In a robot's three-stage gear train, two of these pinions (40,000 a year) each turn with a steel wheel, 0.9 mm thick with a 3.8 mm bore, on a fixed, greased 2 mm steel stud. Each drives a 46-tooth wheel of module 0.5 and 20 degrees, with a profile shift of -0.3, at 14 mm centres and a ratio of 4.6; taking the front face of the pinion's own wheel as datum, the driven wheel lies between 1.6 and 3 mm ahead, depending on the stage, the next part begins 4.2 mm ahead, and a distance bush bears 0.4 mm behind the pinion's own wheel. The slower one takes the most, 59 mN m when the robot is held, at up to 450 rpm.

A ratio of 4.6 to a 46-tooth wheel asks for 10 teeth. So few would be deeply undercut, so I shift the profile by +0.3. That cancels the wheel's -0.3 and keeps the centres at 14 mm. The root is then 4.05 mm across, which leaves 1 mm of wall over the 2.07 mm bore.

C260 brass runs well on a greased steel stud and is soft enough to stake. Seat, bore and outside are turned in one set-up, so they run true, and the teeth are hobbed.

The teeth are 4 mm long, so one part reaches the driven wheel in both stages. The tooth force is 59 / 2.5 = 24 N at most; wear at that load is still to be tested.

Behind the teeth, a knurled 3.8 mm seat takes the wheel. The tooth ends stand proud of it and form the shoulder, and the seat's end is staked over to 4.5 mm, 0.4 mm thick.

CAD program (build123d, mm):

```python
"""Pinion. Its wheel sits on the knurled seat below z = 0, and the seat's end is staked over."""

import math
from build123d import *

TH = 0.9  # thickness of the wheel on the seat
LIP_T = 0.4
MODULE = 0.5
PINION_Z = 10
SHIFT = 0.3
BACKLASH = 0.05
GEAR_BORE = 2.07
SEAT_D = 3.8
PINION_L = 4


def polar(centre, radius, angle):
    return centre[0] + radius * math.cos(math.radians(angle)), centre[1] + radius * math.sin(math.radians(angle))


def heading(a, b):
    return math.degrees(math.atan2(b[1] - a[1], b[0] - a[0]))


def belt(*circles):
    """The face inside a belt that runs anticlockwise round circles (x, y, r); r < 0 is a hollow, r = 0 a corner."""
    pairs = list(zip(circles, circles[1:] + circles[:1]))
    normals = [heading(a, b) - math.degrees(math.acos((a[2] - b[2]) / math.dist(a[:2], b[:2]))) for a, b in pairs]
    edges = []
    for (a, b), normal, following in zip(pairs, normals, normals[1:] + normals[:1]):
        start, end = polar(a, a[2], normal), polar(b, b[2], normal)
        edges.append(Edge.make_line(start, end))
        if b[2]:
            sweep = (following - normal) % 360 - 360 * (b[2] < 0)
            edges.append(Edge.make_three_point_arc(end, polar(b, b[2], normal + sweep / 2), polar(b, b[2], following)))
    return Face(Wire(edges))


def rounded(*corners):
    """A polygon of corners (x, y, radius)."""
    if sum(a[0] * b[1] - a[1] * b[0] for a, b in zip(corners, corners[1:] + corners[:1])) < 0:
        corners = corners[::-1]
    circles = []
    for a, b, c in zip(corners[-1:] + corners, corners, corners[1:] + corners[:1]):
        turn = (heading(b, c) - heading(a, b) + 180) % 360 - 180
        r = math.copysign(b[2], turn)
        circles.append((*polar(b, r / math.cos(math.radians(turn / 2)), heading(a, b) + 90 + turn / 2), r))
    return belt(*circles)


def teeth(count, shift):
    """An involute gear's outline, with a tooth on +x."""
    pitch, pressure = MODULE * count / 2, math.radians(20)
    base, tip, root = pitch * math.cos(pressure), pitch + MODULE * (1 + shift), pitch - MODULE * (1.25 - shift)
    involute = lambda a: math.tan(a) - a
    thick = MODULE * (math.pi / 2 + 2 * shift * math.tan(pressure)) - BACKLASH
    half = lambda r: math.degrees(thick / 2 / pitch + involute(pressure) - involute(math.acos(min(base / r, 1))))
    low, step, edges = max(base, root), 360 / count, []
    for k in range(count):
        at = lambda r, hand, on=0: polar((0, 0), r, (k + on) * step + hand * half(r))
        for hand in (-1, 1):
            edges.append(Edge.make_three_point_arc(at(low, hand), at((low + tip) / 2, hand), at(tip, hand)))
            if low > root:
                edges.append(Edge.make_line(at(root, hand), at(low, hand)))
        edges.append(Edge.make_three_point_arc(at(tip, -1), at(tip, 0), at(tip, 1)))
        edges.append(Edge.make_three_point_arc(at(root, 1), at(root, 0, 0.5), at(root, -1, 1)))
    return Face(Wire(edges))


def turned(*profile):
    """A round piece from its half section (r, z)."""
    with BuildPart() as part:
        with BuildSketch(Plane.XZ):
            add(rounded(*[(*p, 0)[:3] for p in profile]))
        revolve(axis=Axis.Z)
    return part.part


def upset(d, head_d, head_t, bore=0):
    """The length of shank that makes a set head."""
    return head_t * (head_d**2 - bore**2) / (d**2 - bore**2)


def staked_end(d, head_d, head_t, z, blank, bore=0):
    """The half section of an end that is staked at height z, from its bore outward; as a blank it is still straight."""
    if blank:
        return [(bore / 2, z - upset(d, head_d, head_t, bore)), (d / 2, z - upset(d, head_d, head_t, bore))]
    return [(bore / 2, z - head_t), (head_d / 2, z - head_t), (head_d / 2, z), (d / 2, z)]


blank = False

with BuildPart() as pinion:
    extrude(teeth(PINION_Z, SHIFT), PINION_L, dir=(0, 0, 1))
    add(turned(*staked_end(SEAT_D, 4.5, LIP_T, -TH, blank, GEAR_BORE), (SEAT_D / 2, 0), (GEAR_BORE / 2, 0)))
    Hole(GEAR_BORE / 2)

result = pinion.part
```
